Every joint of our walking robot has an idle pivot behind the servo, opposite its output, and this piece is what the bracket turns on. It goes in from outside, after the bracket is in place.

Datum is the end face of the round spigot on the servo's back, 8 mm across, with an M3 thread 8 mm deep in its centre. The bracket's arm is glass-filled nylon, 3 mm thick, with an 8.0 mm hole. Its outer face lies 5 mm above the datum. The arm must stay free to turn when everything is tight, and must not come off.

It carries 27 N sideways, swings up to 100° from centre at up to 354°/s, and runs without grease in dry rooms. Yearly need: 9,000.

Acetal runs dry against nylon, and 9,000 a year suit a small mould. The bush is a flanged sleeve that one M3 screw clamps against the spigot, so the screw's pull never reaches the arm.

The stem is 7.75 mm across, which leaves 0.25 mm in the hole. It is 5.3 mm long under the flange, so the flange stays 0.3 mm clear of the arm with the screw tight. Pressure is low: 27 N over 7.75 × 3 mm is 1.2 MPa. The flange, 11 mm across, keeps the arm on.

The screw's head sits in a well on a 3 mm floor, 0.6 mm below the rim. An M3 × 10 then has 7 of the thread's 8 mm. It must be one with a nylon locking patch: the acetal floor creeps and the screw's pull fades, and the arm, swinging to and fro, could then work a plain screw loose and come off with the bush. A 0.4 mm lead-in guides the stem into the hole. The mould parts under the flange, so no seam crosses the running face.

CAD program (FreeCAD, mm):

```python
"""Pivot bush."""

import math
import FreeCAD as App
import Part
from FreeCAD import Vector

M3_CLEAR = 3.2
DRAFT = math.tan(math.radians(1))
BUSH_D, BUSH_LONG, BUSH_FLANGE_D, BUSH_FLANGE, BUSH_FLOOR, BUSH_WELL = 7.75, 5.3, 11, 1.3, 3, 5.8

top, stem, lead = BUSH_LONG + BUSH_FLANGE, BUSH_D / 2, 0.4
points = [Vector(x, 0, z) for x, z in (
    (M3_CLEAR / 2, 0), (stem - lead, 0), (stem, lead), (stem, BUSH_LONG), (BUSH_FLANGE_D / 2, BUSH_LONG),
    (BUSH_FLANGE_D / 2 - 2 * BUSH_FLANGE * DRAFT, top), (BUSH_WELL / 2 + (top - BUSH_FLOOR) * DRAFT, top),
    (BUSH_WELL / 2, BUSH_FLOOR), (M3_CLEAR / 2, BUSH_FLOOR))]
profile = Part.Face(Part.makePolygon(points + points[:1]))
bush = profile.revolve(Vector(0, 0, 0), Vector(0, 0, 1), 360)

result = bush
Part.show(result)
```
